Job: carry one side of a drone's battery board on three upright ribs, and tie the ribs' tops together.

Angles and radii are from the body's axis; the ribs' tops are the datum plane.
- Ribs: 2 mm thick, radial, at -60, 0 and +60 degrees. Each ends in a tab 10 mm long, centred on radius 109 mm and 1.5 mm high. At both ends of the tab a half-round relief of 1.7 mm radius is cut into the rib's top.
- Two M4 threaded posts end in the datum plane at x 84, y ±64 mm. The board's screws pass through this part into them.
- The flat board, 266 mm across, lies on top and must not rock.
- Keep 20 degrees to either side of the y axis open, above the flight controller and its plugs.
- A battery strap, 1.2 mm thick, runs along y against the board's underside, at x 25 to 45 mm and out to y ±97 mm. It must not get between board and part.
- Load: 5 kg of batteries at 4.3 g is 210 N, half of it here.
- Yearly need: 600.

Three ribs and two posts lie on one arc, so the part is a flat arc from radius 100 to 118 mm. It spans 63 degrees to each side, just past the outer ribs, which leaves 54 degrees open over the flight controller. Its ends reach in to x 45.4 mm, only 0.4 mm from the battery strap, so the strap is held clear of them while the board is screwed down.

It is routed from 2 mm phenolic laminate, the same thickness as the ribs and easy to bond to them. The tabs are 1.5 mm high, so they stay 0.5 mm below the top face and the board lies flat.

Each tab has a radial slot 2.2 mm wide and 12.2 mm long over its round ends. That gives the rib 0.2 mm of play and leaves 2.9 mm of plate inside and outside the slot. The ribs' reliefs reach from radius 100.6 to 117.4 mm, so the part bears on 0.6 mm of rib at each edge, 2.4 mm² a rib, and must not be made narrower. Even if one rib took the whole 105 N, that would be 44 MPa, and the laminate bears over 100. Two 4.5 mm holes pass the board's screws, which clamp board and ring on the posts. Two further 2.5 mm holes lie at 52 degrees to either side.

The model, in build123d:

```python
"""Ring half. Lies on three stub ribs and takes their tabs."""

import math
from build123d import *

ARMS = 6
ARM_PITCH = 360 / ARMS
PLATE_T = 2
POST_AT = (84, 64)
RING_R, RING_SPAN = (100, 118), 63
SPARE_D, SPARE_AZ = 2.5, (52, 56)  # small holes on the ring's middle radius; only the first angle is used here
TAB_W = 10
TAB_PLAY = 0.2
M4_HOLE = 4.5


def polar(r, degrees):
    return Vector(r * math.cos(math.radians(degrees)), r * math.sin(math.radians(degrees)))


CORNERS = [(1, 1), (-1, 1), (-1, -1), (1, -1)]
POSTS = [(sx * POST_AT[0], sy * POST_AT[1]) for sx, sy in CORNERS]
SPARE_R = sum(RING_R) / 2

with BuildPart() as ring:
    with BuildSketch():
        with BuildLine():
            for r in RING_R:
                CenterArc((0, 0), r, -RING_SPAN, 2 * RING_SPAN)
            for s in (-1, 1):
                Line(polar(RING_R[0], s * RING_SPAN), polar(RING_R[1], s * RING_SPAN))
        make_face()
        with PolarLocations(SPARE_R, 3, -ARM_PITCH, 3 * ARM_PITCH):
            SlotCenterToCenter(TAB_W, PLATE_T + TAB_PLAY, mode=Mode.SUBTRACT)
        with Locations(POSTS[0], POSTS[3]):
            Circle(M4_HOLE / 2, mode=Mode.SUBTRACT)
        with Locations(*[polar(SPARE_R, s * SPARE_AZ[0]) for s in (1, -1)]):
            Circle(SPARE_D / 2, mode=Mode.SUBTRACT)
    extrude(amount=PLATE_T)

result = ring.part
```
